For the slow adjustment of an angle gauge, a finger pushes a small pinion down into a fixed gear and turns it. A spring lifts it out again.

Measure along the pinion's axis from its lower end at rest. The gear has 87 teeth, module 0.4, 20° pressure angle and a profile shift of −0.4. Its axis is 19.4 mm away. Its teeth are 2.1 mm wide, with pointed upper ends, and start 0.3 mm below you. The push is 2.3 mm. A bush guides you in a 3 mm bore from height 2.1 to 8.2. Below that it has a room 5.4 mm across, where the teeth rest. The finger knob seats at height 10.5 and has a hole 2.5 mm across and 3.3 mm deep.

Normal torque is 0.03 N m, but a user may force 0.33 N m against a blocked blade. The teeth run dry. Quantity: 3,000 a year.

The centre distance leaves 10 teeth. At 20° so few would be undercut, so I shift the profile by +0.4, which thickens their roots and matches the gear's −0.4. The tip circle is 5.12 mm, inside the bush's room.

Forced turning loads the teeth hard, hence 420 stainless, turned, toothed and hardened. The shaft is 2.97 mm, below the 3.32 mm root circle, so the tooth cutter can run out over it. It is then ground to run in the bush.

The teeth are 2.1 mm long. Vees cut into their lower ends leave a ridge on each tooth, so that on the way down they slip past the gear's pointed teeth instead of landing on them. At the top, a shoulder at 10.5 mm sets the knob's height. The knurled stub above it is 2.58 mm across for a firm press, and 2.7 mm long so that it never bottoms in the hole.

The part in FreeCAD (millimetres):

```python
"""Pinion."""

import FreeCAD as App
import Part
from FreeCAD import Vector
from math import acos, cos, pi, radians, sin, tan

EDGE = 0.3    # usual chamfer
KNURL_PRESS = 0.08
PLAY = 0.03
MODULE = 0.4
PINION_TEETH = 10
SHIFT = 0.4
BACKLASH = 0.03
PINION_LEAD = 0.7
LEAD_PAST = 0.1
PINION_FACE, PINION_SHAFT_D, PINION_SHOULDER = 2.1, 3, 10.5
STUB_D = 2.5
STUB_L = 2.7
Z = Vector(0, 0, 1)


def tip_diameter(teeth, shift):
    return MODULE * (teeth + 2 + 2 * shift)


def root_radius(teeth, shift):
    return tip_diameter(teeth, shift) / 2 - 2.25 * MODULE


def polar(radius, angle):
    return Vector(radius * cos(angle), radius * sin(angle), 0)


def gear_outline(teeth, shift):
    """20 degree involute teeth, the first on +x."""
    pressure = radians(20)
    base, tip = MODULE * teeth / 2 * cos(pressure), tip_diameter(teeth, shift) / 2
    root = root_radius(teeth, shift)
    half = (pi / 2 + 2 * shift * tan(pressure) - BACKLASH / MODULE) / teeth + tan(pressure) - pressure
    foot = max(base, root)
    flank = [(r, half - tan(acos(base / r)) + acos(base / r))
             for r in (foot, (foot + tip) / 2, tip)]
    left = [polar(r, a) for r, a in flank]
    right = [polar(r, -a) for r, a in flank]
    heel = flank[0][1]
    tooth = []
    if foot > root:
        tooth += [Part.LineSegment(polar(root, -heel), right[0]).toShape()]
    tooth += [
        Part.Arc(right[0], right[1], right[2]).toShape(),
        Part.Arc(right[2], Vector(tip, 0, 0), left[2]).toShape(),
        Part.Arc(left[2], left[1], left[0]).toShape(),
    ]
    if foot > root:
        tooth += [Part.LineSegment(left[0], polar(root, heel)).toShape()]
    tooth += [Part.Arc(polar(root, heel), polar(root, pi / teeth),
                       polar(root, 2 * pi / teeth - heel)).toShape()]
    return Part.Face(Part.Wire([e.rotated(Vector(), Z, n * 360 / teeth)
                                for n in range(teeth) for e in tooth]))


def tooth_leads(teeth, shift, depth):
    """90 degree vees, sunk from z = 0 along the gaps; they leave a ridge on the end of each tooth."""
    end = Part.makeCone(2 * depth, 0, 2 * depth, Vector(0, 0, -depth), Z, 180)
    end = end.rotated(Vector(), Z, 90)
    profile = Part.makePolygon([
        Vector(0, 0, depth),
        Vector(0, -2 * depth, -depth),
        Vector(0, 2 * depth, -depth),
        Vector(0, 0, depth),
    ])
    vee = end.fuse(Part.Face(profile).extrude(Vector(3 * MODULE, 0, 0)))
    at_root = vee.translated(Vector(root_radius(teeth, shift) - LEAD_PAST, 0, 0))
    return [at_root.rotated(Vector(), Z, (n + 0.5) * 360 / teeth) for n in range(teeth)]


tip = tip_diameter(PINION_TEETH, SHIFT)

# the cone chamfers the tooth tips at z = 0; its seam lies in a gap
blank = Part.makeCone(tip / 2 - EDGE, tip / 2 - EDGE + PINION_FACE, PINION_FACE)
blank = blank.rotated(Vector(), Z, 180 / PINION_TEETH)
pinion = gear_outline(PINION_TEETH, SHIFT).extrude(Z * PINION_FACE).common(blank)
for lead in tooth_leads(PINION_TEETH, SHIFT, PINION_LEAD):
    pinion = pinion.cut(lead)

shaft = Part.makeCylinder((PINION_SHAFT_D - PLAY) / 2, PINION_SHOULDER)
stub = Part.makeCylinder((STUB_D + KNURL_PRESS) / 2, STUB_L, Vector(0, 0, PINION_SHOULDER))
stub = stub.makeChamfer(EDGE, [e for e in stub.Edges
                               if abs(e.CenterOfMass.z - PINION_SHOULDER - STUB_L) < 1e-4])

result = pinion.fuse(shaft).fuse(stub).removeSplitter()
Part.show(result)
```
